A rover's wheel drum has to be joined to its driven hub. The drum centres on the hub by itself, so this piece carries the torque and keeps the drum from tilting or sliding off.

Hub and drum end in one common plane, the datum. The drum's face reaches 150 mm diameter and has twelve M3 threads on a 140 mm circle, the first at 15°. The hub has six M4 threads on a 114 mm circle, the first at 45°; they start 3 mm below the datum, under a loose-holed cover flange. In the centre a 100 mm boss stands 10 mm proud.

Peak torque is 34 N m. A knock of 0.9 kN acts on the wheel 56 mm inboard of the datum. The wheel should come off for service with the six hub screws alone. We need four a year.

Two faces in one plane and two screw circles ask for no more than a flat ring. I laser-cut it from 3 mm 5052 sheet, 150 mm outside to match the drum's face and 100.5 mm inside to pass the boss.

Twelve 3.4 mm holes fix it to the drum for good. Six 4.5 mm holes take the hub's M4 screws, and with those out the wheel comes off with the ring on it.

Torque is easy: 34 N m at 57 mm radius is about 100 N a screw. The knock is the harder case, as it tilts the drum with 0.9 kN × 56 mm = 50 N m. Only six screws hold the ring to the hub, so the worst-placed one takes 2 × 50 N m / (6 × 57 mm), about 290 N, and the drum's screws pull 13 mm further out. That bends a strip some 29 mm wide: the screw's 7.6 mm head and 13 mm to each side, less the hole. In 3 mm sheet it gives about 90 MPa, just under half of the 190 MPa or so at which 5052-H32 yields.

The part in build123d (millimetres):

```python
"""Hub disc."""

from build123d import *

def ring(radius, count, start=0):
    """A screw circle."""
    return [Rot(Z=start + 360 * k / count) * Pos(radius, 0) for k in range(count)]


def over(z, spots):
    """The spots on a face that looks up."""
    return [Pos(Z=z) * spot for spot in spots]


DOWN = (Align.CENTER, Align.CENTER, Align.MAX)
CLEARANCE = {2: 2.4, 2.5: 2.9, 3: 3.4, 4: 4.5, 5: 5.5, 6: 6.6, 8: 9}  # ISO 273 medium
DISC_R = 75
DISC_T = 3
WHEEL_SCREW_R = 57
DISC_SCREWS = ring(70, 12, 15)
WHEEL_SCREWS = ring(WHEEL_SCREW_R, 6, 45)
CAP_R = 50


def bore(spots, d, depth, lead=0):
    with Locations(*spots):
        Cylinder(d / 2, depth, align=DOWN, mode=Mode.SUBTRACT)
        if lead:
            Cone(d / 2, d / 2 + lead, lead, align=DOWN, mode=Mode.SUBTRACT)


def clear(spots, screw, depth):
    bore(spots, CLEARANCE[screw], depth)


with BuildPart() as disc:
    with BuildSketch():
        Circle(DISC_R)
        Circle(CAP_R + 0.25, mode=Mode.SUBTRACT)
    extrude(amount=DISC_T)
    clear(over(DISC_T, DISC_SCREWS), 3, DISC_T)
    clear(over(DISC_T, WHEEL_SCREWS), 4, DISC_T)

result = disc.part
```
